- Tail fin of a small toy plane, fitted and removed by a child without tools.
- It clips onto a round bar, 2.4 mm across. Datum: the bar's axis.
- The bar crosses a well in the plane's back, 3.6 mm wide and 6.2 mm long fore and aft, centred on the bar.
- The back slopes down toward the tail. Against the bar's axis it is 3 mm higher at 7.3 mm ahead, 1.4 mm higher at 2.8 mm ahead, and 3.4 mm lower at 4.9 mm behind, where the plane ends.
- The child can rock the fin aft by at least 15 degrees, and it must stay where it is set. Its own weight is well under 1 g.
- Expect knocks, falls from a table and hot sun on a window sill.
- No part may stand more than 25 mm above the bar.
- Quantity: 500,000 a year.

A clip that also acts as a friction hinge needs long, soft jaws, but this blade is small. The fork therefore runs up into the blade, and a 1 mm slit on each side frees its jaws. Its seat is 2.2 mm across on the 2.4 mm bar.

Each jaw opens by 0.18 mm at the barb, over 4.8 mm of length and at 1.15 mm thickness. The strain is 1.5 x 1.15 x 0.18 / 4.8² = 1.35 per cent, or about 30 MPa in ABS, which yields near 42.

The fork is 3.2 mm wide, so it has 0.2 mm on each side in the well. The blade is only 1.6 mm thick, and 1.9 at its tip, where the plastic enters. It is injection moulded and parted in its middle plane, so both tool halves are shallow. The blade's outer edges are rounded by 0.7 mm on one face only. On the other face they are square as drawn, and need a radius of 0.3 mm before the fin is made, to suit a child's hands.

The part in CadQuery (millimetres):

```python
"""Fin."""

import math
import cadquery as cq

FORK_BAR, FORK_DEPTH, FORK_ROOT, FORK_TIP = 2.4, 4.4, 2.1, 2.1
FORK_GRIP = 0.2  # across the bar: twice the mouldings' scatter
FORK_BARB, FORK_SLOT_IN = 0.08, 0.15  # the barbs and the slot's flanks stand in from the seat
FORK_NECK, FORK_HEEL_L, FORK_HEEL_R = 1, 0.8, 0.6  # a heel on each jaw closes the seat to this neck, and keeps the bar out of the slot
FORK_REACH, FORK_FLARE, FORK_TIP_R = 2.4, 0.15, 0.5
FORK_BACK, FORK_RELIEF = 0.5, 1  # the back's centre from the slot's end; the gap that leaves a jaw free
FIN_OUTLINE = [(-4.2, 2.35), (-3.1, 8), (-0.3, 13.3), (4.5, 16.8), (7.9, 15.2), (9.7, 10.4), (10.2, 4.8), (9.7, -1)]
FIN_HEEL = [(6.4, -1.9), (-1, 2.35)]
FIN_HEEL_R = 2
FIN_T, FIN_TIP_T, FIN_FORK_W, FIN_STEP_Z, FIN_LEAN = 1.6, 0.3, 3.2, 8.2, 15


def fork_plane(width):
    """The near side of a fork this wide: local x runs out of the mouth, toward -z."""
    return cq.Plane(origin=(-width / 2, 0, 0), xDir=(0, 0, -1), normal=(1, 0, 0))


def fork_gap(width):
    """What a fork leaves open, its mouth toward -z: the slot, the neck between the heels, a seat that grips the bar, two barbs and a lead-in."""
    r = (FORK_BAR - FORK_GRIP) / 2
    throat, slot = r - FORK_BARB, r - FORK_SLOT_IN
    back, heel = slot - FORK_DEPTH, -r - FORK_HEEL_L
    barb = math.sqrt(r * r - throat * throat)
    side = [(0, throat), (barb + 0.3, throat), (FORK_REACH, r + FORK_FLARE), (2 * FORK_REACH, r + FORK_FLARE)]
    plane = fork_plane(width)
    gap = (
        cq.Workplane(plane)
        .moveTo(back, -slot)
        .lineTo(heel, -slot)
        .lineTo(heel, slot)
        .lineTo(back, slot)
        .tangentArcPoint((back, -slot), relative=False)
        .close()
        .extrude(width)
        .edges("|X")
        .edges("<Z")
        .fillet(FORK_HEEL_R)
    )
    neck = cq.Workplane(plane).center(back / 2, 0).rect(-back, FORK_NECK).extrude(width)
    seat = cq.Workplane(plane).circle(r).extrude(width)
    mouth = cq.Workplane(plane).polyline([(x, -y) for x, y in side] + side[::-1]).close().extrude(width)
    return gap.union(neck).union(seat).union(mouth)


def fork_blank(width):
    """A fork's outside, its mouth toward -z."""
    back = FORK_BACK - FORK_DEPTH
    return (
        cq.Workplane(fork_plane(width))
        .moveTo(back, -FORK_ROOT)
        .lineTo(FORK_REACH, -FORK_TIP)
        .lineTo(FORK_REACH, FORK_TIP)
        .lineTo(back, FORK_ROOT)
        .tangentArcPoint((back, -FORK_ROOT), relative=False)
        .close()
        .extrude(width)
        .edges("|X")
        .edges("<Z")
        .fillet(FORK_TIP_R)
    )


def blade():
    """The fin's outline, its trailing corner rounded where the curve meets the heel."""
    curve = cq.Edge.makeSpline([cq.Vector(*p) for p in FIN_OUTLINE])
    corner, heel, root = (cq.Vector(*p) for p in (FIN_OUTLINE[-1], *FIN_HEEL))
    up = cq.Vector(0, 0, 1)
    heel_in = (heel - corner).normalized().cross(up)

    def centre(u):
        inward = curve.tangentAt(u, mode="parameter").cross(up)
        return curve.positionAt(u, mode="parameter") + inward * FIN_HEEL_R

    # the arc's centre is as far from the heel as from the curve
    low, high = curve.paramAt(0.85), curve.paramAt(1)
    for _ in range(60):
        end = (low + high) / 2
        if (centre(end) - corner).dot(heel_in) > FIN_HEEL_R:
            low = end
        else:
            high = end

    start = curve.startPoint()
    leave = curve.positionAt(end, mode="parameter")
    meet = centre(end) - heel_in * FIN_HEEL_R
    return cq.Wire.assembleEdges(
        [
            curve.trim(0, end),
            cq.Edge.makeTangentArc(leave, curve.tangentAt(end, mode="parameter"), meet),
            cq.Edge.makeLine(meet, heel),
            cq.Edge.makeLine(heel, root),
            cq.Edge.makeLine(root, start),
        ]
    )


far_side = cq.Plane.named("YZ", origin=(-FIN_T / 2 - FIN_TIP_T, 0, 0))
fin = (
    cq.Workplane(far_side)
    .add(blade().moved(cq.Location(far_side)))
    .toPending()
    .extrude(FIN_T + FIN_TIP_T)
    .edges("|X")
    .edges("<Z")
    .fillet(FIN_HEEL_R)
    .faces(">X")
    .edges()
    .filter(lambda e: e.Center().z > 5 or e.Center().y > 4)
    .fillet(FIN_T * 0.45)
)

# the tip is thicker on the far side
step = (
    cq.Workplane("YZ", origin=(-FIN_T / 2, 0, 0))
    .transformed(rotate=(0, 0, FIN_LEAN))
    .center(0, FIN_STEP_Z - 20 / 2)
    .rect(40, 20)
    .extrude(-FIN_T)
)

# slits free both jaws from the blade
slits = (
    cq.Workplane("YZ", origin=(-FIN_FORK_W, 0, 0))
    .rarray(2 * FORK_ROOT + FORK_RELIEF, 1, 2, 1)
    .slot2D(2 * (FORK_DEPTH - FORK_BACK) + FORK_RELIEF, FORK_RELIEF, 90)
    .extrude(2 * FIN_FORK_W)
)

fin = fin.cut(step).cut(slits).union(fork_blank(FIN_FORK_W)).cut(fork_gap(2 * FIN_FORK_W))

result = fin
```
